After ejection, the lower punches of a rotary press must be drawn down even if one sticks. They circle at 250 mm radius, 30 rpm, toward rising angles. Heights count from the cam seat plate, which is 25 mm thick and reaches out to radius 306. The track that the flats of their heads ride on is at 39.6 mm from 97 to 100 degrees and sinks smoothly to 17.9 mm at 122 degrees. Each hardened head is 31.6 mm across, and its conical back rises from 6 mm above the flat at the rim to 9 mm at the 22.2 mm neck. The barrel above is 25.35 mm. The track fills radii 228 to 282, and the turret's underside passes at height 63. A sticking punch resists with up to 2 kN, and the heads are oiled. The press has two such places, which makes 120 parts a year.

Only the outer edge of the head's back can be reached from outside the track. So the cam is a wall from radius 283 to 306 with a lip that reaches inward over the heads to radius 263.2. There it clears the barrels by 0.5 mm and overlaps the heads by 2.6 mm.

The lip's underside follows the punches' descent with 0.6 mm of play, and is bevelled to the cone of the heads. Where the track is level, it would bear along that cone. On the fall, which is up to 1 in 3 steep, the leading edge of a head's rim touches it first. A sticking punch can score the bronze there, so the lip must be checked after each one and the cam changed once it is grooved. It is thinnest where the punches ride highest, about 12 mm at its root. With 2 kN acting 18.5 mm out over a 30 mm length, that is about 50 MPa. The top, at height 58, leaves 5 mm under the turret.

Tin bronze runs well on hardened steel. A cast blank saves metal, and the falling, bevelled track is milled on five axes. Two M8 screws come up through the seat plate. Their 9 mm holes alone would let the cam shift by 0.5 mm, which is all that the lip has to the barrels. So two 6 mm dowels in the seat plate locate it, in 6.1 mm holes in its foot. They leave it 0.05 mm of shift: the lip stays at least 0.4 mm off the barrels and overlaps the heads by at least 2.5 mm. The seat plate's designer is asked for these dowels, 6 x 20, pressed in at radius 295, at 99.5 and 120.5 degrees, in both places. They stand only 4 mm proud, so that the cam can slide in over them, 1 mm under the turret, and drop into place.

The part in FreeCAD (millimetres):

```python
"""Pull down cam. Its lip bears on the backs of the lower punches' heads.

z counts from the floor, about the turret's axis; the top of the cam seat plate is at 992.
"""

import math
import FreeCAD as App
import Part
from FreeCAD import Vector

UP = Vector(0, 0, 1)


def sin(angle):
    return math.sin(math.radians(angle))


def cos(angle):
    return math.cos(math.radians(angle))


def polar(radius, angle):
    return radius * cos(angle), radius * sin(angle)


PITCH = {3: 0.5, 4: 0.7, 5: 0.8, 6: 1, 8: 1.25, 10: 1.5, 12: 1.75, 16: 2, 24: 3, 36: 4}
PITCH_R = 250
TABLE_Z = 1165
PUNCH_L, BARREL_D, PUNCH_HEAD_D, PUNCH_NECK_D = 133.6, 25.35, 31.6, 22.2
HEAD_FLAT_R, HEAD_DOME_R, HEAD_RIM, HEAD_BACK = 8, 12, 6, 9
LOWER_GUIDE_Z = (1055, 1110)
EJECTED = 0.2
LOWER_LIFT = [(0, -20), (76, -20), (92, EJECTED), (100, EJECTED), (122, -21.5), (148, -21.5), (158, -20), (180, -20)]
TRACK_R = (228, 282)
CAM_Z = 992
PULL_R = 306
PULL_ARC, PULL_LIP_R, PULL_SCREWS = (97, 123), PITCH_R + BARREL_D / 2 + 0.5, [polar(295, 102), polar(295, 118)]
PULL_DOWELS, DOWEL_HOLE_D, DOWEL_HOLE_DEPTH = [polar(295, 99.5), polar(295, 120.5)], 6.1, 8  # for the seat plate's 6 mm dowels, which stand 4 proud
CAM_BEVEL, BACK_SLOPE = 3.5, 2 * (HEAD_BACK - HEAD_RIM) / (PUNCH_HEAD_D - PUNCH_NECK_D)  # a cam that bears on the back of a punch's head is bevelled to its cone


def at_z(points, z):
    return [Vector(x, y, z) for x, y in points]


def core_size(d):
    return round(d - PITCH[d] + 0.01, 1)


def tap(d, points, depth, way):
    """A blind thread; its core hole goes three pitches deeper."""
    holes = []
    for point in points:
        thread = Part.makeCylinder(d / 2, depth, point, way)
        core = Part.makeCylinder(core_size(d) / 2, 3 * PITCH[d], point + way * depth, way)
        holes.append(thread.fuse(core))
    return holes


def sector(radii, arc, z):
    inner, outer = [at_z([polar(radius, angle) for angle in (arc[0], sum(arc) / 2, arc[1])], z) for radius in radii]
    edges = [
        Part.LineSegment(inner[0], outer[0]).toShape(),
        Part.Arc(*outer).toShape(),
        Part.LineSegment(outer[2], inner[2]).toShape(),
        Part.Arc(*inner[::-1]).toShape(),
    ]
    return Part.Face(Part.Wire(edges))


def cam_body(radii, arc, flat, height, profile):
    """A ring segment between the level flat and the track height(angle) above it; profile: (radius, rise) of a bevel's edges, from the inside."""
    angles = [arc[0] - 1 + k for k in range(math.ceil(arc[1] - arc[0]) + 3)]
    past = flat - 1
    r0, r1 = radii[0] - 1, radii[1] + 1
    across = [(r0, profile[0][1]), *profile, (r1, profile[-1][1])]
    ribs = []
    for angle in angles:
        top = height(angle)
        section = [(r0, past), (r1, past), *[(r, top + rise) for r, rise in across[::-1]]]
        points = [Vector(*polar(r, angle), z) for r, z in section]
        ribs.append(Part.makePolygon(points + points[:1]))
    body = sector(radii, arc, flat).extrude(UP * 100)
    return body.common(Part.makeLoft(ribs, True, False))


def lift(law, angle):
    """The tip's height at an angle; ramps are harmonic."""
    angle %= 180
    for (a0, z0), (a1, z1) in zip(law, law[1:]):
        if angle <= a1:
            return z0 + (z1 - z0) * (1 - cos(180 * (angle - a0) / (a1 - a0))) / 2


def dome(radius):
    """How far a punch head's crown falls away at that radius."""
    return HEAD_DOME_R - math.sqrt(HEAD_DOME_R**2 - max(radius - HEAD_FLAT_R, 0) ** 2)


def head_back(radius):
    """From a punch head's flat to its conical back at that radius."""
    return HEAD_RIM + (HEAD_BACK - HEAD_RIM) * (PUNCH_HEAD_D - 2 * radius) / (PUNCH_HEAD_D - PUNCH_NECK_D)


def under_head(radius, step):
    """(angle from the punch, distance from its axis) along a circle of the turret, as far as the head covers it."""
    spots = [(k * step, math.dist(polar(radius, k * step), (PITCH_R, 0))) for k in range(-round(4 / step), round(4 / step) + 1)]
    return [(angle, distance) for angle, distance in spots if distance <= PUNCH_HEAD_D / 2]


def lower_track(angle):
    return TABLE_Z + lift(LOWER_LIFT, angle) - PUNCH_L


def pull_down_track(angle):
    def head_z(at):
        return max(lower_track(at + turn) - dome(distance) for turn, distance in under_head(PITCH_R, 0.1))

    return max(head_z(angle + turn) + head_back(distance) + outward * BACK_SLOPE for outward in (0, 1, 2) for turn, distance in under_head(PULL_LIP_R + outward, 0.2)) + 0.6


bevel = [(PULL_LIP_R + outward, -outward * BACK_SLOPE) for outward in (-0.5, CAM_BEVEL)]
cam = sector((PULL_LIP_R, PULL_R), PULL_ARC, CAM_Z).extrude(UP * (LOWER_GUIDE_Z[0] - 5 - CAM_Z))
cam = cam.cut(cam_body((PULL_LIP_R - 2, TRACK_R[1] + 1), (PULL_ARC[0] - 1, PULL_ARC[1] + 1), CAM_Z - 1, pull_down_track, bevel))
for hole in tap(8, at_z(PULL_SCREWS, CAM_Z), 20, UP):
    cam = cam.cut(hole)
for point in at_z(PULL_DOWELS, CAM_Z):  # they keep the lip off the barrels
    cam = cam.cut(Part.makeCylinder(DOWEL_HOLE_D / 2, DOWEL_HOLE_DEPTH, point, UP))

result = cam
Part.show(result)
```
